This part holds a 60 x 60 x 38 mm fan in a server's fan cage, guards both air faces and carries a 40 N upward pull; 200,000 are needed a year. Take the fan's centre line at floor level as datum, x along the pocket, y along the air and z up: the pocket is 64.6 x 40.8 mm inside, a 1.2 mm closing plate must fit outside this part at +x, with keys 1.0 mm wide and 2.7 mm high at y ±17.6, z 2.85 and 58.65, and two foam strips 1.5 mm thick, to be squeezed to 1 mm, press the fan toward +x. At -x a 14 mm wide spring leaf is fixed inside by 2.5 mm rivets at (y, z) = (0, 11) and (±9.5, 6) and leans outward above z 16.5, a cage key 5 mm wide and 4 mm high stands at y 0, and a 12 mm test finger must be stopped at the inlet, y +19.

The pocket leaves 2.8 mm beside the fan's depth, so I use 1 mm galvanised steel: with 0.2 mm play at each face the part is 40.4 mm across. A progressive die makes it as one blank, folded to a U with two return lips.

The web stands 1 mm from the fan, which squeezes the foam as asked, and the lips reach 3.5 mm in from the cheeks to catch the fan's flanges. Notches 1.4 mm wide in the lips take the closing plate's keys.

A slot 20 mm wide, open at the top, lets the leaf lean out with 3 mm free on each side. The rivet holes are countersunk to 3.6 mm outside, so that the set rivets lie flush in the pocket. A 6 x 5.5 mm notch clears the cage key.

Twelve curved spokes, 1.6 mm wide, leave gaps of about 10 mm at the inlet. The ring inside them has eight holes of 5 mm on a 20 mm circle, which keep the test finger off and still let the motor's warm air out. A single 29.2 mm hole, as the outlet's ring has over the fan's fixed motor seat, would let the finger through to the fan's hub, which turns at y +17. The outlet has eight spokes of 2.4 mm, each stiffer, with the same open area round the ring, as both grilles have 19.2 mm of spoke in all; its gaps would pass the test finger.

The part in FreeCAD (millimetres):

```python
"""Carrier."""

import math

import FreeCAD as App
import Part
from FreeCAD import Vector

FAN = 60
HOLE_PITCH = 50
SHEET, BEND_R, HEIGHT, WEB_H = 1, 0.8, 60, 57.5
WEB_X, LIP_X, CHEEK_Y, LIP_Y = -31, FAN / 2, 19.2, 15.7  # inner faces, and the lips' edge
GRILLE, GRILLE_R, RING_R, PILOT_D = 52.4, 31.3, 17, 4
SPOKE_R, SPOKE_AT, SPOKE_ANGLE = 13.6, 21.8, 100
SPOKES, SPOKE_W = (8, 12), (2.4, 1.6)  # outlet, inlet
RING_HOLES, RING_HOLE_R, RING_HOLE_AT = (1, 8), (14.6, 2.5), (0, 10)  # outlet, inlet: small ones keep fingers off the hub
SLOT_W, SLOT_Z, NOTCH_W, NOTCH_H = 20, 15.5, 6, 5.5
KEY_Y = 17.6
KEY_W = 1.4
KEY_H = 3
NICK_D, NICK_X = 1.6, (-2, 3.5)
RIVETS = [(0, 11), (-9.5, 6), (9.5, 6)]
RIVET_HOLE = 2.6
RIVET_SINK = 3.6
SIDE_Z = 1.5
PLAY = 0.1

ORIGIN = Vector(0, 0, 0)
X_AXIS, Y_AXIS, Z_AXIS = Vector(1, 0, 0), Vector(0, 1, 0), Vector(0, 0, 1)


def make_cheek(nick_x, spokes, spoke_w, ring_holes, ring_hole_r, ring_hole_at):
    """One cheek between its bends, about the fan's axis, with its grille."""
    inner, outer = [
        [
            Vector(SPOKE_AT + r * math.cos(math.radians(a)), r * math.sin(math.radians(a)), 0)
            for a in (215, 275, 335)
        ]
        for r in (SPOKE_R - spoke_w / 2, SPOKE_R + spoke_w / 2)
    ]
    outline = Part.Wire([
        Part.Arc(inner[0], inner[1], inner[2]).toShape(),
        Part.LineSegment(inner[2], outer[2]).toShape(),
        Part.Arc(outer[2], outer[1], outer[0]).toShape(),
        Part.LineSegment(outer[0], inner[0]).toShape(),
    ])
    spoke = Part.Face(outline).extrude(Vector(0, 0, SHEET))

    # the ring is turned to put its seam under a spoke, clear of the fillets
    ring = Part.makeCylinder(RING_R, SHEET).rotated(ORIGIN, Z_AXIS, 60)
    openings = (
        Part.makeBox(GRILLE, GRILLE, SHEET, Vector(-GRILLE / 2, -GRILLE / 2, 0))
        .common(Part.makeCylinder(GRILLE_R, SHEET))
        .cut(ring)
    )
    for i in range(spokes):
        openings = openings.cut(spoke.rotated(ORIGIN, Z_AXIS, SPOKE_ANGLE + i * 360 / spokes))
    openings = openings.makeFillet(
        0.6, [e for e in openings.Edges if e.BoundBox.ZLength > SHEET / 2]
    )

    nick_y = (HEIGHT + NICK_D / 3) / 2  # where two punches meet
    holes = []
    for i in range(ring_holes):
        a = 2 * math.pi * i / ring_holes
        center = Vector(ring_hole_at * math.cos(a), ring_hole_at * math.sin(a), 0)
        holes.append(Part.makeCylinder(ring_hole_r, SHEET, center))
    for end in (-1, 1):
        holes.append(
            Part.makeCylinder(PILOT_D / 2, SHEET, Vector(HOLE_PITCH / 2, end * HOLE_PITCH / 2, 0))
        )
        holes.append(Part.makeCylinder(NICK_D / 2, SHEET, Vector(nick_x, end * nick_y, 0)))

    cheek = Part.makeBox(
        LIP_X - WEB_X - 2 * BEND_R, HEIGHT, SHEET, Vector(WEB_X + BEND_R, -HEIGHT / 2, 0)
    )
    corner = [
        e
        for e in cheek.Edges
        if e.BoundBox.ZLength > SHEET / 2 and e.CenterOfMass.x < 0 and e.CenterOfMass.y > 0
    ]
    return cheek.makeFillet(HEIGHT - WEB_H, corner).cut(openings).cut(holes)


def make_web():
    """The web between its bends: the spring leaf's slot, the notch for the cage's key, the rivet holes."""
    x = WEB_X - SHEET
    half = CHEEK_Y - BEND_R
    slot = Part.makeBox(SHEET, SLOT_W, HEIGHT, Vector(x, -SLOT_W / 2, SLOT_Z))
    notch = Part.makeBox(SHEET, NOTCH_W, 2 * NOTCH_H, Vector(x, -NOTCH_W / 2, -NOTCH_H))
    web = Part.makeBox(SHEET, 2 * half, WEB_H, Vector(x, -half, 0)).cut(slot).cut(notch)
    mouth = [
        e
        for e in web.Edges
        if e.BoundBox.XLength > SHEET / 2
        and abs(e.CenterOfMass.y) < SLOT_W / 2 + PLAY
        and e.CenterOfMass.z > SLOT_Z + PLAY
    ]
    web = web.makeFillet(4, mouth)
    for y, z in RIVETS:
        at = Vector(x, y, z)
        web = web.cut(Part.makeCylinder(RIVET_HOLE / 2, SHEET, at, X_AXIS))
        web = web.cut(Part.makeCone(RIVET_SINK / 2, 0, RIVET_SINK / 2, at, X_AXIS))
    return web


def make_lip():
    """The lip at +y beyond its bend, with a notch at each end for the closing plate's keys."""
    lip = Part.makeBox(
        SHEET, CHEEK_Y - BEND_R - LIP_Y, HEIGHT - SIDE_Z, Vector(LIP_X, LIP_Y, SIDE_Z)
    )
    for z in (SIDE_Z, HEIGHT):
        key = Part.makeBox(SHEET, KEY_W, 2 * KEY_H, Vector(LIP_X, KEY_Y - KEY_W / 2, z - KEY_H))
        key = key.makeFillet(0.5, [e for e in key.Edges if e.BoundBox.XLength > SHEET / 2])
        lip = lip.cut(key)
    corners = [
        e
        for e in lip.Edges
        if e.BoundBox.XLength > SHEET / 2
        and e.CenterOfMass.y < KEY_Y
        and not SIDE_Z + PLAY < e.CenterOfMass.z < HEIGHT - PLAY
    ]
    return lip.makeFillet(0.5, corners)


parts = []
for side, *cheek in zip((-1, 1), NICK_X, SPOKES, SPOKE_W, RING_HOLES, RING_HOLE_R, RING_HOLE_AT):
    parts.append(
        make_cheek(*cheek)
        .rotated(ORIGIN, X_AXIS, 90)
        .translated(Vector(0, side * (CHEEK_Y + SHEET / 2) + SHEET / 2, HEIGHT / 2))
    )
    for x, out, high in ((WEB_X + BEND_R, -1, WEB_H), (LIP_X - BEND_R, 1, HEIGHT)):
        y = side * (CHEEK_Y - BEND_R)
        quarter = Part.makeBox(
            2 * SHEET, 2 * SHEET, high, Vector(x + (out - 1) * SHEET, y + (side - 1) * SHEET, 0)
        )
        bend = (
            Part.makeCylinder(BEND_R + SHEET, high, Vector(x, y, 0))
            .cut(Part.makeCylinder(BEND_R, high, Vector(x, y, 0)))
            .common(quarter)
        )
        parts.append(bend)

lip = make_lip()
parts += [lip, lip.mirror(ORIGIN, Y_AXIS)]

result = make_web().multiFuse(parts).removeSplitter()
Part.show(result)
```
